Four of these hold up to three lamp tubes under the roof of an aquarium light. Take the middle tube's axis as the origin, y up.

The tubes are glass, 26 mm in diameter, with axes at x = 0 and ±32. Each weighs 3.5 N, shared by the four holders. Users press a tube in from below and pull it out again by hand, at no more than 30 N a holder, and it must not turn or drop by itself.

The holder hangs from two aluminium ledges, 1.6 thick, undersides at y = 14.6, with a 34 mm gap between them. Above them is a channel 44 wide and 3.3 high. Its side walls reach out to x = ±23.6; beyond them the roof's underside is at y = 20. It enters from the hood's end, slides by hand to suit the tube length, and then stays put; about 7 N of friction is right. Clear width inside the hood is 103 mm. Nothing may hang below the tubes. Expect warm, damp air. Make 40,000 a year.

Clips that are spread again and again, and wings that stay loaded for years, call for a springy, slippery plastic that ignores damp. Acetal is all three.

Each clip has a 25.2 mm bore, so its 1.6 mm jaws always press on the 26 mm glass. They wrap 29° below the middle and end in flared mouths. The throat is about 21 mm, so each jaw opens some 2.4 mm as the tube passes. I expect 12 to 16 N a clip, to be tested.

A bridge lies under the ledges, and two sprung wings above them. Rounded bumps on the wings would sit 0.5 mm into the ledges, and that preload gives the sliding friction.

The holder is 24 long and moulded along the tube's axis, with draft from the middle both ways. A 1.6 mm web at mid-length joins the clips and backs the outer ones, so that all three grip alike. Overall it is 97 mm wide.

CAD program (CadQuery, mm):

```python
"""Tube holder. The origin lies on the middle tube's axis. Two sprung wings pinch the rails against the bridge."""

import math

import cadquery as cq

DRAFT = 0.5
PLAY = 0.3
WALL, EDGE_R = 1.6, 0.4
BAND_W = 44
LEDGE = 5
TUBE_D = 26
HOLDER_W = 24
HOLDER_WALL = 1.6
CLIP_PITCH = 32
CLIP_D, CLIP_WRAP, FLARE_R, FLARE_ANGLE, WEB_H = 25.2, 29, 2.5, 70, 4.5
BRACE_X, BRACE_Y, BRACE_R = 35, 4.5, 13.5
WING_ROOT, WING_GAP, WING_PRELOAD, CUSP_R = 5, 0.4, 0.5, 0.7

seat, mid_r = TUBE_D / 2, (CLIP_D + HOLDER_WALL) / 2
centre, bridge = seat - CLIP_D / 2, seat + HOLDER_WALL
wing, wing_tip = bridge + WALL + WING_GAP, BAND_W / 2 - PLAY
inner_r, outer_r = mid_r - HOLDER_WALL / 2, mid_r + HOLDER_WALL / 2


def polar(x, y, r, angle):
    """The point at a radius and an angle in degrees around (x, y)."""
    return x + r * math.cos(math.radians(angle)), y + r * math.sin(math.radians(angle))


def mirrored(arcs):
    """Arcs (x, y, radius, from, to) mirrored in the Y axis, still running counterclockwise round the section."""
    return [(-x, y, r, 180 - end, 180 - start) for x, y, r, start, end in reversed(arcs)]


def shifted(arcs, dx):
    return [(x + dx, y, r, start, end) for x, y, r, start, end in arcs]


def outline(inset):
    """The section's outline, moved inwards by inset. Straight lines join its arcs."""
    # flared end of a clip's right jaw, from the inside to the outside
    flare_x, flare_y = polar(0, centre, mid_r + FLARE_R, -CLIP_WRAP)
    flare_start = 180 - CLIP_WRAP
    flare_end = flare_start + FLARE_ANGLE
    end_x, end_y = polar(flare_x, flare_y, FLARE_R, flare_end)
    jaw = [
        (flare_x, flare_y, FLARE_R + HOLDER_WALL / 2, flare_start, flare_end),
        (end_x, end_y, HOLDER_WALL / 2, flare_end, flare_end + 180),
        (flare_x, flare_y, FLARE_R - HOLDER_WALL / 2, flare_end, flare_start),
    ]
    inside = [(0, centre, inner_r, 180 + CLIP_WRAP, -CLIP_WRAP)]

    # outside of a clip up to the rounded cusp under the bridge
    cusp_y = seat - CUSP_R
    cusp_x = math.sqrt((outer_r + CUSP_R) ** 2 - (cusp_y - centre) ** 2)
    cusp = math.degrees(math.atan2(cusp_y - centre, cusp_x))
    flank = jaw + [
        (0, centre, outer_r, -CLIP_WRAP, cusp),
        (cusp_x, cusp_y, CUSP_R, cusp + 180, 90),
    ]

    # sprung wing with a round bump near its tip
    bump_x, bump_y, bump_r = wing_tip - LEDGE / 2, wing + WING_GAP, 2 * WING_GAP + WING_PRELOAD
    wing_top = wing + HOLDER_WALL
    stem = WING_ROOT + HOLDER_WALL
    root_y = wing - EDGE_R
    root_x = bump_x - math.sqrt((bump_r + EDGE_R) ** 2 - (bump_y - root_y) ** 2)
    root = math.degrees(math.atan2(bump_y - root_y, bump_x - root_x))
    low = math.degrees(math.asin((wing + inset - bump_y) / (bump_r - inset)))
    high = math.degrees(math.asin((wing_top - inset - bump_y) / (bump_r - inset)))
    spring = [
        (stem + EDGE_R, bridge + EDGE_R, EDGE_R, 270, 180),
        (stem + EDGE_R, wing - EDGE_R, EDGE_R, 180, 90),
        (root_x, root_y, EDGE_R, 90, root),
        (bump_x, bump_y, bump_r, 180 + root, 360 + low),
        (wing_tip - inset, wing + inset, 0, 0, 0),  # sharp corner
        (wing_tip - EDGE_R, wing_top - EDGE_R, EDGE_R, 0, 90),
        (bump_x, bump_y, bump_r, high, 180 - high),
        (WING_ROOT + EDGE_R, wing_top - EDGE_R, EDGE_R, 90, 180),
        (WING_ROOT - EDGE_R, bridge + EDGE_R, EDGE_R, 0, -90),
    ]

    side_clip = mirrored(flank) + inside + jaw + [(0, centre, outer_r, -CLIP_WRAP, 90)]
    right = flank + shifted(side_clip, CLIP_PITCH) + spring

    pieces = []
    for x, y, r, start, end in inside + right + mirrored(right):
        if start == end:
            pieces.append([cq.Vector(x, y, 0)])
        else:
            radius = r - inset if end > start else r + inset
            pieces.append([cq.Vector(*polar(x, y, radius, a), 0) for a in (start, (start + end) / 2, end)])

    edges = []
    for previous, piece in zip(pieces[-1:] + pieces, pieces):
        if (piece[0] - previous[-1]).Length > 1e-5:
            edges.append(cq.Edge.makeLine(previous[-1], piece[0]))
        if len(piece) == 3:
            edges.append(cq.Edge.makeThreePointArc(*piece))
    return cq.Wire.assembleEdges(edges)


# drafted from the middle plane towards both ends
inset = HOLDER_W / 2 * math.tan(math.radians(1.5 * DRAFT))
half = cq.Solid.makeLoft(
    [outline(0), outline(inset).moved(cq.Location((0, 0, HOLDER_W / 2)))],
    True,
)
holder = cq.Workplane(obj=half).mirror("XY", union=True)

# web between the clips and over each of them, so that all three grip alike
web_y = seat + HOLDER_WALL / 2
web = (
    cq.Workplane("XY")
    .moveTo(0, web_y + (wing - seat) / 2)
    .rect(2 * WING_ROOT + HOLDER_WALL, wing - seat)
    .extrude(HOLDER_WALL / 2, both=True)
)
web = web.union(
    cq.Workplane("XY")
    .moveTo(0, web_y - WEB_H / 2)
    .rect(2 * CLIP_PITCH, WEB_H)
    .extrude(HOLDER_WALL / 2, both=True)
)
web = web.union(
    cq.Workplane("XY")
    .pushPoints([(-BRACE_X, BRACE_Y), (BRACE_X, BRACE_Y)])
    .circle(BRACE_R)
    .extrude(HOLDER_WALL / 2, both=True)
)
web = web.cut(
    cq.Workplane("XY")
    .pushPoints([(k * CLIP_PITCH, centre) for k in (-1, 0, 1)])
    .circle(mid_r)
    .extrude(HOLDER_WALL, both=True)
)

result = holder.union(web)
```
